One gear in a robot vacuum takes the motor's power and passes it on to the wheels, through its shaft, and to the brushes. Heights count from its lower face on the shaft's axis. It is driven by an acetal pinion of 10 teeth, module 0.5, profile shift +0.2, at 16 mm, from 3.2 to 7.2 mm up. It drives an acetal gear of 48 teeth at 17 mm, which fills 0 to 3 mm and has a 4.4 mm hub above. Bushes leave it room from −0.1 to 6.6 mm. The upright steel shaft is 2 mm with a 2.1 mm knurl. Torque is 9 mN·m running and 48 mN·m for the seconds of a stall; 200,000 a year.

The two centre distances settle the teeth: 54 with a shift of −0.2 for the pinion, and 20 for the brush drive. Both rings are one moulding, so no joint between them carries torque.

The small ring is 3.4 mm high. That lifts the large one 0.4 mm clear of the 48-tooth gear, which it overlaps. The large ring's face is 3 mm, and the whole gear is 6.4 mm high.

It is PA6, because both mates are acetal and unlike plastics wear less on each other. If a brush jams, the small ring carries 48/5 = 9.6 N. Over 3 mm of face that is about 20 MPa at the tooth root, which nylon takes.

The web is 1.4 mm thick, and the middle is hollowed round a 4 mm hub to keep sections even. The 1.96 mm bore grips the knurl over the full height. The gate sits on a small pad on the web, away from teeth and thrust faces.

The model, in build123d:

```python
"""Shaft gear."""

from functools import cache
from math import acos, cos, degrees, pi, radians, sin, tan
from build123d import *

DRAFT = 0.6
WALL = 1.4
SIDES = (1, -1)
CUT = Mode.SUBTRACT
PRESS_D = 1.96
MODULE, PRESSURE_ANGLE, BACKLASH, SHIFT = 0.5, 20, 0.1, 0.2
WHEEL_TEETH = 54
TAKEOFF_TEETH = 20
FACE = 3
HUB_D = 4.4
GATE_PAD = (4.2, 0)
GATE_PAD_D = 1.5
GEAR_Z = 20.4
WHEEL_Z = 23.8


def toward(start, length, angle):
    return start[0] + length * cos(radians(angle)), start[1] + length * sin(radians(angle))


def lean(height, angle=DRAFT):
    return abs(height) * tan(radians(angle))


def outline(corners, plane=Plane.XY):
    """A polygon; a corner's third number is its radius."""
    with BuildSketch() as sketch:
        turn = sum(a[0] * b[1] - a[1] * b[0] for a, b in zip(corners, [*corners[1:], corners[0]]))
        Polygon(*[c[:2] for c in corners][:: 1 if turn > 0 else -1], align=None)
        for x, y, radius in (c for c in corners if len(c) == 3):
            fillet(sketch.vertices().sort_by_distance((x, y, 0))[0], radius)
    return plane * sketch.sketch


def turned(profile, spots=((0, 0),), mode=Mode.ADD):
    """A profile of (radius, height) turned about an upright axis at each spot."""
    with BuildPart() as body:
        revolve(outline(profile, Plane.XZ), Axis.Z)
    return add([Pos(x, y) * body.part for x, y in spots], mode=mode)


def posts(spots, diameter, start, end, angle=DRAFT, mode=Mode.ADD):
    """Round bosses that have the diameter at their end, and grow toward their start."""
    return turned([(0, start), (diameter / 2 + lean(end - start, angle), start), (diameter / 2, end), (0, end)], spots, mode)


def holes(spots, diameter, start, end, angle=0):
    return posts(spots, diameter, start, end, angle, CUT)


def bore(diameter, mouth, end, spots=((0, 0),)):
    """A seat for a pin or shaft, with a lead-in."""
    way = 1 if end > mouth else -1
    turned([(0, mouth), (diameter / 2 + 0.2, mouth), (diameter / 2, mouth + way * 0.3), (diameter / 2, end), (0, end)], spots, CUT)


def spur(teeth, shift=0.0, angle=0.0):
    """Involute teeth, the first at the angle."""
    pitch, alpha = MODULE * teeth / 2, radians(PRESSURE_ANGLE)
    base, root, tip = pitch * cos(alpha), pitch + MODULE * (shift - 1.2), pitch + MODULE * (shift + 0.95)

    def flank(radius, tooth, side):
        roll = acos(min(base / radius, 1))
        half = (pi / 2 + 2 * shift * tan(alpha)) / teeth - BACKLASH / 4 / pitch + tan(alpha) - alpha - tan(roll) + roll
        return toward((0, 0), radius, angle + 360 * tooth / teeth + side * degrees(half))

    start = max(base, root)
    radii = (start, (start + tip) / 2, tip)
    edges = []
    for k in range(teeth):
        edges += [Edge.make_three_point_arc(*[flank(r, k, side) for r in radii]) for side in SIDES]
        edges += [Edge.make_line(flank(tip, k, -1), flank(tip, k, 1)), Edge.make_line(flank(root, k, 1), flank(root, k + 1, -1))]
        edges += [Edge.make_line(flank(root, k, side), flank(start, k, side)) for side in SIDES if start > root]
    face = Face(Wire(edges))
    return face if face.normal_at().Z > 0 else -face


@cache
def make_shaft_gear():
    step = WHEEL_Z - GEAR_Z
    with BuildPart() as gear:
        extrude(spur(TAKEOFF_TEETH), step)
        extrude(Plane.XY.offset(step) * spur(WHEEL_TEETH, -SHIFT), FACE)
        holes([(0, 0)], MODULE * WHEEL_TEETH - 4, step + FACE, step + WALL)
        holes([(0, 0)], MODULE * TAKEOFF_TEETH - 3.6, step + WALL, WALL, 1)
        posts([(0, 0)], HUB_D - 0.4, WALL, step + FACE)
        posts([GATE_PAD], GATE_PAD_D, step + WALL, step + FACE, 2)
        bore(PRESS_D, 0, step + FACE)
    return gear.part


result = make_shaft_gear()
```
